- Moves a small wedge in and out to take up brake wear in a prosthetic knee, and holds it there.
- Datum: the mouth of an M6 x 1 hole in aluminium, tapped right through, with the wedge beyond it on the same axis. The hole comes out aslant, so its thread ends 6.9 mm deep at the top and 8.4 mm deep at the bottom.
- The wedge has a cross slot, 6.6 mm long, from 10.3 to 12.4 mm deep. Lips 1.2 mm thick close it toward the mouth, except for a 3.2 mm gap. The wedge is dropped on from the side.
- The wedge must follow both ways.
- Under full load it pushes outward with up to 1.6 kN.
- Travel: about three turns inward over the brake's life. The setting must survive millions of steps.
- The screw may not stand out of the mouth as delivered. Hexagon key. Sweat. 2,000 a year.

To push and pull the wedge, the screw ends in a button, 4.4 mm across and 2 mm long, behind a 3 mm neck. The neck is 1.4 mm long for a lip of 1.2 mm, and the button has 0.1 mm of play in the 2.1 mm slot, so the wedge does not bind.

The neck settles the material. All 1.6 kN passes through its 7.1 mm², about 225 MPa, so I choose stainless steel 17-4PH, turned in one chucking from bar already aged to H1150, and left bare: its yield strength of about 725 MPa is three times the neck's stress. 42CrMo4 would be strong enough too, but blackening does not keep sweat off, and it would rust in its hole. The screw goes in greased.

The thread is 8.6 mm long. With the button's end at 12.4 mm, the 12 mm screw starts 0.4 mm inside the mouth. A 3 mm hexagon, 2 mm deep, is broached into a hole 2.6 mm deep. Thread friction alone would not hold the setting for years, so two 1.95 mm holes, 1.5 mm deep and 4 mm from the outer end, each take a nylon pellet that the tapped thread bites into. One pellet is not enough: three turns in, it spans 6.4 to 8.4 mm from the mouth, and at the top of the hole, where the thread ends at 6.9 mm, only a quarter of its width is still held. So the second sits straight opposite the first, where the thread then reaches 8.4 mm and holds it whole. At every angle the two together give at least the bite of one whole pellet.

The part in build123d (millimetres):

```python
"""Service screw, of bare stainless steel 17-4PH, aged to H1150. Origin in its outer face, 0.4 mm inside the hole's mouth as delivered; z points out of the hole."""

from build123d import *

LEAD = 0.3  # lead-in of bores and shafts
THREAD_LEAD = 0.7
SERVICE_D = 6
SERVICE_KEY = 3
SERVICE_PITCH, SERVICE_THREAD, SERVICE_SOCKET = 1, 8.6, (2, 2.6)
SERVICE_NECK, SERVICE_BUTTON = (3, 1.4), (4.4, 2)  # diameter and length of each
PELLET_LENGTH = 1.5
PELLET_SEAT = 1.95
PELLET_AT = 4
BOTTOM = (Align.CENTER, Align.CENTER, Align.MIN)
TOP = (Align.CENTER, Align.CENTER, Align.MAX)
SERVICE_LENGTH = SERVICE_THREAD + SERVICE_NECK[1] + SERVICE_BUTTON[1]
PELLETS = [Rot(Z=turn) * Pos(0, SERVICE_D / 2, -PELLET_AT) * Rot(X=-90) for turn in (0, 180)]  # opposite each other, so that the slanted end of the thread never frees both

with BuildPart() as screw:
    Cylinder(SERVICE_D / 2, SERVICE_THREAD, align=TOP)
    chamfer(screw.edges().filter_by(GeomType.CIRCLE), THREAD_LEAD * SERVICE_PITCH)
    Cylinder(SERVICE_NECK[0] / 2, SERVICE_LENGTH, align=TOP)
    with Locations((0, 0, -SERVICE_LENGTH)):
        Cylinder(SERVICE_BUTTON[0] / 2, SERVICE_BUTTON[1], align=BOTTOM)
    chamfer(screw.faces().sort_by(Axis.Z)[0].edges(), LEAD)
    Cylinder(SERVICE_KEY / 2, SERVICE_SOCKET[1], align=TOP, mode=Mode.SUBTRACT)
    with BuildSketch():
        RegularPolygon(SERVICE_KEY / 2, 6, major_radius=False)
    extrude(amount=-SERVICE_SOCKET[0], mode=Mode.SUBTRACT)
    with Locations(*PELLETS):
        Cylinder(PELLET_SEAT / 2, PELLET_LENGTH, align=TOP, mode=Mode.SUBTRACT)

result = screw.part
```
